- Closes the lower end of a machine's leg and passes the leg's load to a levelling foot.
- Above: a square steel tube, 80 × 80 mm outside, 2 mm wall, 4 mm outer corner radius, permanently joined.
- Below: the foot's M16 stud, on the tube's centre line, turned to set the height. It may rise 26 mm inside the tube, and a locknut bears from below.
- A cover panel lies flat on one outer face of the tube, so nothing may stand out beyond the tube's outline.
- Load: the machine weighs up to 400 kg and can rock on two feet, so 2,000 N straight down on one.
- Indoor factory floor.
- 800 a year.

The stud needs a thread in something much thicker than the 2 mm tube, so I close the tube with a plate of S235, which welds to the leg without trouble. It is laser-cut from 15 mm plate and tapped M16 in the middle.

The thread sets the thickness: 15 mm is nearly one stud diameter of engagement. Bending does not. Taken as a strip 64 mm wide beside the hole and 78 mm long, the plate sees 2,000 × 78 / 4 = 39,000 N mm. Its section modulus is 64 × 15² / 6 = 2,400 mm³, so the stress is 16 MPa.

The outline is 80 × 80 mm with 4 mm corners, the same as the tube, so the cover panel can lie flat past the joint. The weld must be dressed on that face. The hole goes right through, which lets the stud rise into the tube as the foot is screwed in.

CAD program (build123d, mm):

```python
"""Foot plate."""

from functools import cache
from build123d import *

LEG = 80
LEG_WALL = 2
FOOT_PLATE_T, FOOT_STUD = 15, 16
CUT = Mode.SUBTRACT
AXES = {"x": Vector(1, 0, 0), "y": Vector(0, 1, 0), "z": Vector(0, 0, 1)}
CENTRE = [(0, 0)]


def across(axis, level):
    return {"x": Plane.YZ.offset(level), "y": Plane.XZ.offset(-level), "z": Plane.XY.offset(level)}[axis]


def push(sketch, axis, span, mode):
    extrude(sketch.sketch, span[1] - span[0], dir=AXES[axis], mode=mode)


def pads(axis, span, size, points=CENTRE, radius=0, mode=Mode.ADD):
    with BuildSketch(across(axis, span[0])) as sketch:
        with Locations(*points):
            RectangleRounded(*size, radius) if radius else Rectangle(*size)
    push(sketch, axis, span, mode)


def rods(axis, span, d, points=CENTRE, mode=Mode.ADD):
    with BuildSketch(across(axis, span[0])) as sketch:
        with Locations(*points):
            Circle(d / 2)
    push(sketch, axis, span, mode)


def holes(axis, span, d, points=CENTRE):
    rods(axis, span, d, points, CUT)


@cache
def make_foot_plate():
    with BuildPart() as plate:
        pads("z", (-FOOT_PLATE_T, 0), (LEG, LEG), radius=2 * LEG_WALL)
        holes("z", (-FOOT_PLATE_T, 0), FOOT_STUD)
    return plate.part


result = make_foot_plate()
```
